An operator swings the belt arm of our balancing machine up and down by a ball knob. This part joins the knob to the arm.

The arm is a steel plate 8 mm thick. The knob stands on its left face, 415 mm from the arm's pivot. On the right face the drive belt runs 8.5 mm away, so keep that side free. The knob is bought: a 25 mm ball with a flat base and an M8 thread 14 mm deep; the hand's force acts 10 mm from the base. Fingers must be able to close behind the ball.

Raising the arm has to overcome its weight and the friction at the pivot, estimated at 14 and 22 N m. That makes 36 / 0.415 ≈ 87 N at the ball, say 90 N, several times a day, often with oily hands. One per machine, 100 a year.

The stem needs a thread at each end and a body that keeps the ball off the plate. I turn it from 12 mm bright C45 bar.

The body is 14 mm long, which gives the fingers room between arm and ball. Its shoulder seats on the plate. The thread in the arm is 8 mm long and ends flush with the far face, so nothing points at the belt. I chose M8 x 1 there: after a 2 mm relief, 6 mm remain for six turns, where the standard pitch would give little more than four.

The hand pulls 24 mm from the plate, and 26 mm from where the thread begins behind its relief. Even if the shoulder gave no support, the 6.4 mm relief would see 90 × 26 / 25.7 mm³ ≈ 91 MPa.

At the other end a standard M8 thread, 12 mm long, stops 2 mm short of the bottom of the knob's hole. Two flats 10 mm across take a spanner.

The part in OpenSCAD (millimetres):

```openscad
// Ball stem.

$fn = 96;

COARSE = 1.25;  // pitches of M8
FINE = 1;
RELIEF_COARSE = 2;  // DIN 76: by so much a thread relief is under the diameter
RELIEF_FINE = 1.6;
SIDES = [-1, 1];
ARM_T = 8;
BALL_STEM_L = 14;

thread_d = 8;
thread_l = 12;
stem_d = 12;
edge = 0.8;
across = 10;
flat_l = 6;
eps = 0.01;

// Two flats for a spanner.
module flats(across, start, end) {
    for (s = SIDES)
        translate([s * across, 0, (start + end + eps) / 2])
            cube([across, 2 * across, end - start + eps], center = true);
}

// A shaft with chamfered ends, and a relief of each thread at the shoulder.
module shaft() {
    r = thread_d / 2;
    fine_r = (thread_d - RELIEF_FINE) / 2;
    coarse_r = (thread_d - RELIEF_COARSE) / 2;
    top = BALL_STEM_L + thread_l;

    rotate_extrude()
        polygon([
            [0, -ARM_T],
            [r - edge, -ARM_T],
            [r, -ARM_T + edge],
            [r, -2 * FINE],
            [fine_r, -2 * FINE],
            [fine_r, 0],
            [stem_d / 2, 0],
            [stem_d / 2, BALL_STEM_L],
            [coarse_r, BALL_STEM_L],
            [coarse_r, BALL_STEM_L + 2 * COARSE],
            [r, BALL_STEM_L + 2 * COARSE],
            [r, top - edge],
            [r - edge, top],
            [0, top]
        ]);
}

difference() {
    shaft();
    flats(across, BALL_STEM_L - flat_l, BALL_STEM_L);
}
```
